A walking exoskeleton measures how hard the shin pushes on its frame. This piece passes the push from the leg to a bar load cell, and guides the strap that closes round the leg.

- The leg's side is hollow, to a radius of 50 mm, and takes a foam liner.
- The load cell is 12.7 mm square. Its mounting face lies 16.3 mm behind the deepest point of the hollow, and has two M4 threads 15 mm apart across the leg. The screws are countersunk, 16 mm long, and go in from the leg's side.
- A strap 38 mm wide and 2 mm thick must slide through freely, clear of the screws.
- The push is up to 196 N. Skin and clothing lie close by.
- 40 a year.

The curved strap passage can't be milled through a solid piece, so a machined pad would need two layers. At 40 a year a mould isn't worth its price, so I print face, passage and boss as one in PETG.

The shell is 8 mm thick and 45 mm high, and curves through 29° to each side. Between its rounded edges the hollow is about 47 mm across and 43 mm high, so 196 N spreads to roughly 0.1 MPa before the liner evens it out.

The strap runs in a curved tunnel 39 by 2.6 mm, which starts 2.6 mm behind the hollow face. The screw heads sink to 10.3 mm, below the tunnel, so the strap passes over them. That leaves 6 mm of plastic round and under each head, and 10 mm of screw for the cell.

The boss is 27 mm wide, with 1.5 mm beside each head recess. It slopes from the shell at 45° above and below, so the pad prints standing on its edge without support.

Skin and clothing lie close by, and the strap bends over the ends of its tunnel; square edges would chafe all three. So the shell's outer edges and the long edges of both tunnel mouths are rounded to 1 mm. The wall between leg and tunnel is 2.6 mm thick, which leaves 0.6 mm flat between its two rounds. On the printer's bed the round steps out by 0.3 mm from the first 0.2 mm layer to the second, less than a 0.4 mm line, so it needs no support either. The short edges of the mouths, over which the strap doesn't bend, and the corners of the boss, on the side away from the leg, I ease with a file after printing.

The model, in OpenSCAD:

```openscad
/* Shin pad. */

$fn = 96;
ARC_FN = 360; // on the arcs about the limb
eps = 0.01;

M4_HOLE = 4.5;
CELL_W = 12.7;
CELL_HOLES = [5, 20];
PAD_H = 45;
PAD_T = 8;
PAD_BOSS_W = 27;
// the strap slides through a tunnel behind the pad's face
PAD_FACE = 2.6;
TUNNEL_W = 39;
TUNNEL_T = 2.6;
// round and under the heads of its screws
PAD_SINK = 9;
PAD_GRIP = 6;
EDGE_R = 1; // on the shell, beside skin and clothing, and where the strap bends over the tunnel's mouths

// the shin's cuff
radius = 50;
half_angle = 29;
boss = 8.3;

PAD_SCREW_X = (CELL_HOLES[1] - CELL_HOLES[0]) / 2;
back = PAD_T + boss;
pad_screw_y = back - PAD_GRIP; // the top of a screw's head, from the hollow face

// How far along an end a point lies that is EDGE_R inside it and r from the limb's axis
function along_end(r) = sqrt(r * r - EDGE_R * EDGE_R);

// Both ends of the shell, each with its face on x = 0 and the limb's axis at the origin
module at_ends() {
    for (side = [0, 1])
        mirror([side, 0, 0])
            rotate(-half_angle)
                children();
}

module shell() {
    inner = radius + EDGE_R;
    outer = radius + PAD_T - EDGE_R;
    sweep = half_angle - asin(EDGE_R / inner);

    rotate(90 - sweep)
        rotate_extrude(angle = 2 * sweep, $fn = ARC_FN)
            translate([radius + PAD_T / 2, 0])
                offset(r = EDGE_R, $fn = 96)
                    square([PAD_T - 2 * EDGE_R, PAD_H - 2 * EDGE_R], center = true);

    // the rounded ends
    at_ends()
        hull()
            for (r = [inner, outer], z = [-1, 1])
                translate([-EDGE_R, along_end(r), z * (PAD_H / 2 - EDGE_R)])
                    sphere(r = EDGE_R);
}

// the boss slopes at 45 degrees, to print without support
module screw_boss() {
    root = PAD_T / 2;
    rotate([90, 0, 90])
        linear_extrude(PAD_BOSS_W, center = true)
            polygon([
                [back, -CELL_W / 2],
                [back, CELL_W / 2],
                [root, CELL_W / 2 + back - root],
                [root, -CELL_W / 2 - back + root]
            ]);
}

module tunnel() {
    inner = radius + PAD_FACE;
    outer = inner + TUNNEL_T;
    low = along_end(inner - EDGE_R);
    high = along_end(outer + EDGE_R);

    linear_extrude(TUNNEL_W, center = true) {
        difference() {
            circle(r = outer, $fn = ARC_FN);
            circle(r = inner, $fn = ARC_FN);
        }
        // the mouths, rounded along their long edges
        at_ends()
            difference() {
                translate([-EDGE_R, low])
                    square([EDGE_R + eps, high - low]);
                for (y = [low, high])
                    translate([-EDGE_R, y])
                        circle(r = EDGE_R);
            }
    }
}

// A countersunk hole, with room for the screw's head to pass through the face
module screw_hole() {
    hole_r = M4_HOLE / 2;
    sink_r = PAD_SINK / 2;
    rotate([-90, 0, 0])
        rotate_extrude()
            polygon([
                [0, -back],
                [sink_r, -back],
                [sink_r, 0],
                [hole_r, sink_r - hole_r],
                [hole_r, PAD_GRIP + eps],
                [0, PAD_GRIP + eps]
            ]);
}

difference() {
    union() {
        translate([0, -radius, 0])
            shell();
        screw_boss();
    }
    translate([0, -radius, 0])
        tunnel();
    for (x = [-PAD_SCREW_X, PAD_SCREW_X])
        translate([x, pad_screw_y, 0])
            screw_hole();
}
```
